Needed: 200 pinions a year for the motor that rolls a robot's forearm. The motor shaft is 14 mm thick and runs 26 mm on from a 17 mm collar, with a 5 mm key, which lies between 3 and 23 mm from the collar, and an M5 thread in its end. The mating gear has module 1 and 61 teeth, lies between 13.5 and 26.5 mm from the collar, and its axis is 54 mm away. Motor and pinion go in together through a 50 mm bore. Peak torque is 3.8 N m, speed up to 4,900 rpm, in grease, with frequent reversals.

The distance of 54 mm asks for 47 teeth, 49 mm over the tips, which just passes the 50 mm bore. One more tooth would not. At the peak, 3.8 / 0.0235 = 162 N acts on teeth 13 mm wide, about 30 MPa at the root.

Reversals would work a loose pinion back and forth, so it is held three ways. A keyway takes the torque. The pinion is 26.5 mm long, half a millimetre more than the shaft, so a washer under an end screw presses it against the collar and not on the shaft's end. An M4 set screw in the 30 mm hub bears on the key.

It is turned, broached, tapped and hobbed from case-hardening steel. Only the toothed end is hardened, which keeps the hub's thread soft; the bore is ground afterwards.

The part in CadQuery (millimetres):

```python
"""Axis 4 pinion. The toothed end, at the shaft's end, lies on z = 0; the hub meets the motor's collar at z = 26.5."""

import math
import cadquery as cq

EDGE = 0.5  # lead-in on seats, spigots and shaft ends


def polar(r, degrees):
    return r * math.cos(math.radians(degrees)), r * math.sin(math.radians(degrees))


SMALL = {"shaft": 14, "shaft_l": 30, "collar": 4, "key": 5}
KEY_HUB = {3: 1.4, 5: 2.3, 6: 2.8}  # DIN 6885: in the hub
PINION_4 = {"module": 1, "teeth": 47, "width": 13}
BACKLASH = 0.08
PINION_4_L = SMALL["shaft_l"] - SMALL["collar"] + 0.5
PINION_4_BLANK = (
    cq.Workplane("XY")
    .circle(PINION_4["module"] * (PINION_4["teeth"] + 2) / 2)
    .extrude(PINION_4["width"])
    .edges("%CIRCLE")
    .chamfer(0.3)
    .faces(">Z")
    .workplane()
    .circle(30 / 2)
    .extrude(PINION_4_L - PINION_4["width"])
    .faces(">Z")
    .edges()
    .chamfer(0.3)
    .faces(">Z")
    .workplane()
    .hole(SMALL["shaft"])
    .edges(cq.selectors.RadiusNthSelector(0))
    .chamfer(EDGE)
)
PINION_4_SCREW = (
    cq.Workplane("YZ", origin=(15, 0, 18))
    .circle(4 / 2)
    .extrude(-(15 - SMALL["shaft"] / 2 - KEY_HUB[SMALL["key"]]))
)


def involute(module, teeth, count=4):
    """One flank from root to tip, as (radius, degrees from the middle of the tooth); pressure angle 20."""
    pitch = module * teeth / 2
    base, root, tip = pitch * math.cos(math.radians(20)), pitch - 1.25 * module, pitch + module
    unrolled = lambda r: math.tan(a := math.acos(min(base / r, 1))) - a
    half = (math.pi * module / 2 - BACKLASH) / (2 * pitch) + unrolled(pitch)
    return [(r, math.degrees(half - unrolled(r))) for r in (root + (tip - root) * k / count for k in range(count + 1))]


def spur_gear(blank, module, teeth, width):
    """A turned blank with its teeth; one points along x."""
    flank, step = involute(module, teeth), 360 / teeth
    rising = [polar(r, a) for r, a in flank]
    falling = [polar(r, step - a) for r, a in reversed(flank)]
    gap = (
        cq.Workplane("XY")
        .moveTo(*rising[0])
        .spline(rising[1:], includeCurrent=True)
        .lineTo(*polar(flank[-1][0] + module, step / 2))
        .lineTo(*falling[0])
        .spline(falling[1:], includeCurrent=True)
        .close()
        .extrude(width)
        .val()
    )
    gaps = cq.Workplane("XY").polarArray(0, 0, 360, teeth).eachpoint(lambda place: gap.moved(place))
    return blank.cut(gaps)


def hub_keyway(bore, key, low, high):
    """A DIN 6885 keyway toward +x through a bore."""
    return cq.Workplane("XY", origin=(0, 0, low)).box(
        bore / 2 + KEY_HUB[key], key, high - low, centered=(False, True, False)
    )


result = (
    spur_gear(PINION_4_BLANK, **PINION_4)
    .cut(hub_keyway(SMALL["shaft"], SMALL["key"], 0, PINION_4_L))
    .cut(PINION_4_SCREW)
)
```
